When a robot's elbow overruns its travel, a lug on the turning housing must meet something solid on the lower arm. That is this part. Radii are from the elbow axis; heights rise from the arm's flat face towards the housing; angles run anticlockwise seen from the housing, 0° forward. Sizes in mm.
- The lug is 21.6 wide where it strikes, reaches out to radius 57 and stays above height 7. It must stop with its centre at -25° and at 241°, and is free between them by way of 90°.
- A rubber pad 3 thick and 7 across lies in each contact, at radius 52.
- The housing's round boss turns inside at radius 48.2.
- A second, small lug sweeps past at height 14.5.
- The arm has two M5 threads, 10.5 deep, at radius 57.5, at 274° and 302°.
- Peak torque is 85 N m. 800 a year.

At radius 52 mm, 85 N m is a push of 1.6 kN. A steel sector takes that easily, and its outline can be laser-cut from S235 plate; only the two screw holes need drilling and counterboring.

I cut the ends flat and parallel to the lug's flanks, 13.8 mm from its centre line: half the lug's width plus the pad. The contact is then face to face.

Thickness is caught between the two lugs. At 12.7 mm the small one passes with 1.8 mm to spare, and the large one still overlaps the end by 5.7 mm. The inner radius of 50.5 mm clears the boss by 2.3 mm, and the outer one of 64.5 mm reaches past the lug's tip.

The M5 heads are sunk 5.5 mm, out of the lugs' way, with 7.2 mm of steel under them. Push and twist together put at most about 1.6 kN of shear on one screw.

The part in build123d (millimetres):

```python
"""Elbow stop."""

import math
from collections import namedtuple
from build123d import *

ELBOW_RANGE = (-70, 190)
OVERRUN = 3
X, Y, Z = Vector(1, 0, 0), Vector(0, 1, 0), Vector(0, 0, 1)
DRAFT = 1.5
PITCH = {3: 0.5, 4: 0.7, 5: 0.8, 6: 1, 8: 1.25, 10: 1.5, 20: 1.5}  # M20 x 1.5 to EN 60423
CLEARANCE = {3: 3.4, 4: 4.5, 5: 5.5, 6: 6.6, 8: 9}
COUNTERBORE = {3: 6.5, 4: 8, 5: 9.5, 6: 11, 8: 14}
STOP_PLATE, STOP_SCREWS, PAD = (50.5, 64.5, 12.7), (274, 302), (7, 3)  # plate: inner and outer radius, thick
STOP_ANGLE, STOP_SIZE, STOP_ROOT, PAD_AT = 48, (23, 57, 73), 42, (52, 68.5)  # the lug: wide at its root, out to, up to; the levels 73, 42 and 68.5 run towards the arm, whose flat face is at 80
Holes = namedtuple("Holes", "kind points way size depth sink", defaults=(0, 0))  # sink: counterbore above the points


def facing(at, way):
    return Plane(at, x_dir=Y if abs(Vector(way).X) > 0.9 else X, z_dir=way)


def seat(at, way, turn=0):
    return Location(facing(at, way)) * Rot(0, 0, turn)


def polar(radius, degrees):
    return radius * math.cos(math.radians(degrees)), radius * math.sin(math.radians(degrees))


def chamfered(profile):
    """The corners (r, z) of a profile whose points may name a chamfer as a third number."""
    corners = []
    for before, point, after in zip(profile[-1:] + profile, profile, profile[1:] + profile[:1]):
        if len(point) == 2 or not point[2]:
            corners.append(tuple(point[:2]))
            continue
        for other in (before, after):
            share = point[2] / math.dist(point[:2], other[:2])
            corners.append(tuple(p + (o - p) * share for p, o in zip(point[:2], other[:2])))
    return corners


def spun(profile):
    """A profile (r, z) revolved about Z."""
    with BuildPart() as body:
        with BuildSketch(Plane.XZ):
            Polygon(*chamfered(profile), align=None)
        revolve(axis=Axis.Z)
    return body.part


def tube(inner, outer, z0, z1, edge=0.0):
    """The profile of a plain ring."""
    return [(inner / 2, z0, edge if inner else 0), (outer / 2, z0, edge), (outer / 2, z1, edge), (inner / 2, z1, edge if inner else 0)]


def pilot_depth(holes):
    return holes.depth + 3 * PITCH[holes.size]


def hole_profile(holes):
    r, depth = holes.size / 2, holes.depth
    if holes.kind == "tapped":
        core = (holes.size - PITCH[holes.size]) / 2
        return [(0, 1), (r, 1), (r, -depth), (core, -depth), (core, -pilot_depth(holes)), (0, -pilot_depth(holes) - 0.6 * core)]
    if holes.kind == "reamed blind":
        return [(0, 1), (r, 1), (r, -depth), (r - 0.1, -depth), (r - 0.1, -depth - 1), (0, -depth - 1 - 0.6 * r)]
    if holes.kind == "clearance":
        r = CLEARANCE[holes.size] / 2
    if holes.sink:
        sink_r = COUNTERBORE[holes.size] / 2
        return [(0, holes.sink), (sink_r, holes.sink), (sink_r, 0), (r, 0), (r, -depth), (0, -depth)]
    return tube(0, 2 * r, -depth, 1)


def drill(*patterns):
    """Cuts patterns of holes: tapped, tapped through, clearance, reamed, reamed blind, drilled or notch."""
    for holes in patterns:
        tool = spun(hole_profile(holes))
        add([seat(point, holes.way) * tool for point in holes.points], mode=Mode.SUBTRACT)


STOP_POINTS = [polar((STOP_PLATE[0] + STOP_PLATE[1]) / 2, angle) for angle in STOP_SCREWS]
LUG_FLANK = STOP_SIZE[0] / 2 - (PAD_AT[1] - STOP_ROOT) * math.tan(math.radians(DRAFT))
LUG_ENDS = [(STOP_ANGLE + limit + s * OVERRUN, s) for limit, s in zip(ELBOW_RANGE, (-1, 1))]
STOP_PLATE_HOLES = Holes("clearance", [Vector(*p, STOP_PLATE[2] - 5.5) for p in STOP_POINTS], Z, 5, STOP_PLATE[2] - 5.5, 5.5)


def stop_blank():
    """A sector round the elbow's axis, whose ends stand square to the lug that meets them."""
    with BuildPart() as sector:
        add(spun(tube(2 * STOP_PLATE[0], 2 * STOP_PLATE[1], 0, STOP_PLATE[2])))
        for angle, s in LUG_ENDS:
            way = Vector(polar(1, angle + 90 * s))
            split(bisect_by=Plane(way * (LUG_FLANK + PAD[1]), z_dir=way))
    return sector.part


with BuildPart() as stop:
    add(stop_blank())
    drill(STOP_PLATE_HOLES)

result = stop.part
```
